A cable harness enters the side of a robot's forearm through a port lined with a rubber grommet. This part stops the moving harness from working the grommet out.

Datum: the port's centre, x towards the wrist.
- Port 78 × 52 mm with round ends, longer along x. The grommet is glued in; its wall is 4 mm thick and lies level with the surface.
- The harness is 32 mm thick and comes from the elbow side.
- M4 threads at (−10, ±33) and (36, ±24) mm.
- The flat surface ends 42 mm from the centre on the elbow side.
- It should come off for repairs while the harness stays in place.
- Dusty hall; 300 a year.

A closed ring could only come off over the end of the harness, plugs and all. I leave the plate open towards the elbow, as a horseshoe. Its mouth is about 43 mm wide, so it slides off sideways past the 32 mm harness.

The inner edge follows the grommet's own opening, 70 × 44 mm, and so covers the full 4 mm of rubber, except at the open end, without touching the cables more than the grommet does. At the open end, about a third of the way round, only the glue holds the rubber. Outside, the plate reaches 14 mm past the port, to make room for four 4.5 mm screw holes. It ends 18 mm from the centre on the elbow side, well within the flat surface.

The load is only a push from soft rubber, so 2 mm S235 is enough. It is laser cut, tumbled so that no burr meets the harness, and powder coated.

The part in build123d (millimetres):

```python
"""Harness flange. It keeps the grommet in the port where the harness enters the forearm."""

from typing import NamedTuple
from build123d import *

class Thread(NamedTuple):
    pitch: float
    clear: float  # clearance hole
    head: float  # ISO 4762
    key: float
    seat: float  # counterbore


M = {3: Thread(0.5, 3.4, 5.5, 2.5, 6.5), 4: Thread(0.7, 4.5, 7, 3, 8), 5: Thread(0.8, 5.5, 8.5, 4, 10),
     6: Thread(1, 6.6, 10, 5, 11), 8: Thread(1.25, 9, 13, 6, 15), 10: Thread(1.5, 11, 16, 8, 18),
     12: Thread(1.75, 13.5, 18, 10, 20), 16: Thread(2, 17.5, 24, 14, 32), 20: Thread(2.5, 22, 30, 17, 34)}


def oblong(w, h, r, x=0, y=0):
    """A rectangle with round corners; a circle or a slot where the corners meet."""
    with BuildSketch() as shape:
        with Locations((x, y)):
            if w == h == 2 * r:
                Circle(r)
            elif min(w, h) == 2 * r:
                SlotOverall(max(w, h), 2 * r, rotation=0 if w > h else 90)
            else:
                RectangleRounded(w, h, r)
    return shape.sketch


CABLE_PORT = (78, 52, 26)
HARNESS_FLANGE_SCREWS = [(x, side * z) for x, z in ((-10, 33), (36, 24)) for side in (1, -1)]
COVER_T = 2
GROMMET_WALL = 4


def plate(shape, thick, *openings):
    """A flat piece cut from sheet."""
    with BuildPart() as piece:
        with BuildSketch():
            add(shape)
            for opening in openings:
                add(opening, mode=Mode.SUBTRACT)
        extrude(amount=thick)
    return piece.part


def rounds(d, points):
    return [oblong(d, d, d / 2, x, y) for x, y in points]


w, h, r = CABLE_PORT
shape = oblong(w + 28, h + 28, r + 14) & oblong(w + 20, h + 28, 6, 31)

result = plate(shape, COVER_T, oblong(w - 2 * GROMMET_WALL, h - 2 * GROMMET_WALL, r - GROMMET_WALL), *rounds(M[4].clear, HARNESS_FLANGE_SCREWS))
```
